- The cylinder of a tank that steadies the pressure in a vacuum still. It lies level under a shelf.
- Volume: at least 4.5 L.
- Room for the finished tank, with its ends: 300 mm long and 175 mm across. A key has to pass above it.
- Flat discs, 3 mm thick, close both ends.
- A tube 10 mm outside enters from above, 20 mm from the left end of the cylinder.
- Two hanging straps, 20 mm wide, pass under it 58 and 233 mm from the same end.
- Full vacuum inside, with traces of oil vapour. Every joint must stay leak-tight for years.
- 60 a year.

A round shell carries outside pressure best, and standard tube saves rolling and welding a long seam here. Tube this thin has a seam too, but the mill welds it, and I order it leak-tested. I saw it from 304 tube, 159 mm across with a 1.5 mm wall. Stainless steel welds cleanly to the ends and needs no coating inside.

At 270 mm long, with a 156 mm bore, it holds π/4 × 1.56² × 2.7 ≈ 5.2 L. With two 3 mm ends the tank is 276 mm long, inside its room.

Buckling is the load to check, since the wall is thin: 2.6 × 193,000 × (1.5/159)^2.5 / (270/159) ≈ 2.6 MPa, against 0.1 MPa from the air. The spare strength lets the wall be chosen for easy welding.

The only other feature is a 10.2 mm hole for the tube, drilled in a jig through one wall. Its edge is 15 mm from the end of the shell, which keeps the two welds apart. The shell is passivated with the welded tank.

The model, in CadQuery:

```python
"""Buffer shell, along z from its left end at z = 0; +y is up once it hangs under the shelf."""

import cadquery as cq

VACUUM_BORE = 8
STUB_WALL = 1
VACUUM_TUBE = VACUUM_BORE + 2 * STUB_WALL
BUFFER_D = 159
BUFFER_WALL = 1.5
BUFFER_L = 270
BUFFER_PORT = 20

shell = cq.Workplane("XY").circle(BUFFER_D / 2).circle(BUFFER_D / 2 - BUFFER_WALL).extrude(BUFFER_L)
port = cq.Workplane("XZ", origin=(0, 0, BUFFER_PORT)).circle((VACUUM_TUBE + 0.2) / 2).extrude(-BUFFER_D)

result = shell.cut(port)
```
